Wanted: the roof of a small freestyle quadcopter, 1,500 a year. A battery and an action camera, 0.4 kg together, are strapped on it, and in a hard pull they can load it with up to 60 N.

All positions are in mm from the body centre, nose toward −y. The plate rests on M3 standoffs, 5 across, at (±18, ±25.4), (0, 67) and (0, −39). The battery lies flat on it, so the upper face must be smooth. The battery's lead needs tying down toward the rear.

At the nose, two upright plates, 3 thick and up to 0.2 over, have inner faces 20 apart. Each sends a tab up through the roof from y −44.5 to −33.5, 2.5 high, and an ear that rises past it forward of y −50. The roof must steady both.

The load settles the section. With 60 N midway between standoffs 50.8 mm apart, the moment is 762 N·mm. The weakest place between them is a cross slot, where 17.4 mm of the 37.4 mm waist is left. In 2.5 mm sheet that makes 42 MPa, which the phenolic laminate bears.

It is routed, with six holes countersunk to 6.4 mm so that the screw heads lie flush under the battery. The waist between the lobes gives the strap a place where it can't wander. There are four cross slots, 20 × 3 mm; the rear pair takes a tie for the battery lead.

Each cage plate gets a closed slot for its tab and a notch, open at the front edge, for its ear. Both run from 9.9 to 13.3 mm off the centre line, so a thick sheet still enters. Relief holes clear the square corners. Two slanting slots form a V behind the middle.

The part in CadQuery (millimetres):

```python
"""Top plate."""

import cadquery as cq

PLATE_T = 2.5
CAGE_T = 3
EDGE = 0.3  # chamfer round the outlines
PLAY = 0.1  # a side, at tabs
SHEET_OVER = 0.2  # a sheet may be so much thicker than its name
TIP_R = 0.4  # lead-in at the corners of tabs
RELIEF_D, RELIEF_IN = 1.2, 0.25  # drilled in square inside corners
M3_CLEAR = 3.2
SINK_D = 6.4  # takes a DIN 7991 M3 head flush
CLAMP_X, CLAMP_Y = 18, 25.4  # arm screws and main standoffs
POST_Y = -39
TAIL_Y = 67
QUADRANTS = [(1, 1), (-1, -1), (-1, 1), (1, -1)]


def mirrored(half):
    """A whole outline from the corners (x, y, radius) of its +x half."""
    return half + [(-x, y, r) for x, y, r in reversed(half) if x]


CLAMP_HOLES = [(i * CLAMP_X, j * CLAMP_Y) for i, j in QUADRANTS]
STANDOFF_HOLES = CLAMP_HOLES + [(0, TAIL_Y)]  # each stands on a press nut
TOP_HOLES = STANDOFF_HOLES + [(0, POST_Y)]
CAGE_GAP = 20  # for 20 mm cameras
CAGE_FACE = CAGE_GAP / 2 + CAGE_T
CAGE_TAB_Y, CAGE_TAB_L = -39, 11
EAR_BACK = -50
SLOT_INNER, SLOT_OUTER = CAGE_GAP / 2 - PLAY, CAGE_FACE + SHEET_OVER + PLAY  # the inner walls locate the cage; a thick sheet grows outward


def cage_notch(mouth, end):
    """The corners of a slot for a cage plate, open at a plate's front edge."""
    return [(SLOT_INNER, mouth, TIP_R), (SLOT_INNER, end + PLAY, 0), (SLOT_OUTER, end + PLAY, 0), (SLOT_OUTER, mouth, TIP_R)]


TOP_FRONT = -53.3
TOP_NOSE_X = 15.7
TOP_WAIST_X = 18.7
LOBE_R = 6.8
TAIL = [(17, 36.3, 14), (15.2, 62.7, 5), (0, 73.6, 6)]
TOP_OUTLINE = mirrored([
    *cage_notch(TOP_FRONT, EAR_BACK), (TOP_NOSE_X, TOP_FRONT, 1.8), (TOP_NOSE_X, -38.3, 16), (27, -25.8, LOBE_R),
    (TOP_WAIST_X, -15.3, 14), (TOP_WAIST_X, 15.3, 14), (27, 25.4, LOBE_R), *TAIL])
TOP_SLOTS = [(i * (SLOT_INNER + SLOT_OUTER) / 2, CAGE_TAB_Y) for i in (1, -1)]
CROSS_SLOT_L, CROSS_SLOT_W, CROSS_SLOT_YS = 20, 3, (-9.5, -3.5, 36.7, 42.7)
V_SLOT = [(10.3, 4.1, 1), (13.7, 4.6, 1), (2, 26.6, 0.9), (2, 15.7, 2)]


def outline(corners):
    """A sketch from corners (x, y, radius)."""
    sketch = cq.Sketch().face(cq.Wire.makePolygon([cq.Vector(x, y, 0) for x, y, _ in corners], close=True))
    for x, y, radius in corners:
        if radius:
            sketch.vertices(cq.selectors.NearestToPointSelector((x, y, 0))).fillet(radius).reset()
    return sketch


def both_sides(corners):
    """The sketches of a cut-out and of its twin across the centre line."""
    return [outline(corners), outline([(-x, y, r) for x, y, r in reversed(corners)])]


def reliefs():
    """The centres of the relief holes, one in each square inside corner."""
    tab_end = CAGE_TAB_L / 2 + PLAY - RELIEF_IN
    return [
        (i * x, y)
        for i in (1, -1)
        for x in (SLOT_INNER + RELIEF_IN, SLOT_OUTER - RELIEF_IN)
        for y in (EAR_BACK + PLAY - RELIEF_IN, CAGE_TAB_Y - tab_end, CAGE_TAB_Y + tab_end)
    ]


def blank(corners, thickness):
    """A routed plate with its edges broken on both faces."""
    return cq.Workplane("XY").placeSketch(outline(corners)).extrude(thickness).faces("<Z or >Z").edges().chamfer(EDGE)


v_slots = cq.Workplane("XY").placeSketch(*both_sides(V_SLOT)).extrude(PLATE_T)

result = (
    blank(TOP_OUTLINE, PLATE_T)
    .cut(v_slots)
    .pushPoints([(0, y) for y in CROSS_SLOT_YS])
    .slot2D(CROSS_SLOT_L, CROSS_SLOT_W)
    .cutBlind(PLATE_T)
    .pushPoints(TOP_SLOTS)
    .rect(SLOT_OUTER - SLOT_INNER, CAGE_TAB_L + 2 * PLAY)
    .cutBlind(PLATE_T)
    .pushPoints(reliefs())
    .circle(RELIEF_D / 2)
    .cutBlind(PLATE_T)
    .faces(">Z")
    .workplane(origin=(0, 0, 0))
    .pushPoints(TOP_HOLES)
    .cskHole(M3_CLEAR, SINK_D, 90)
)
```
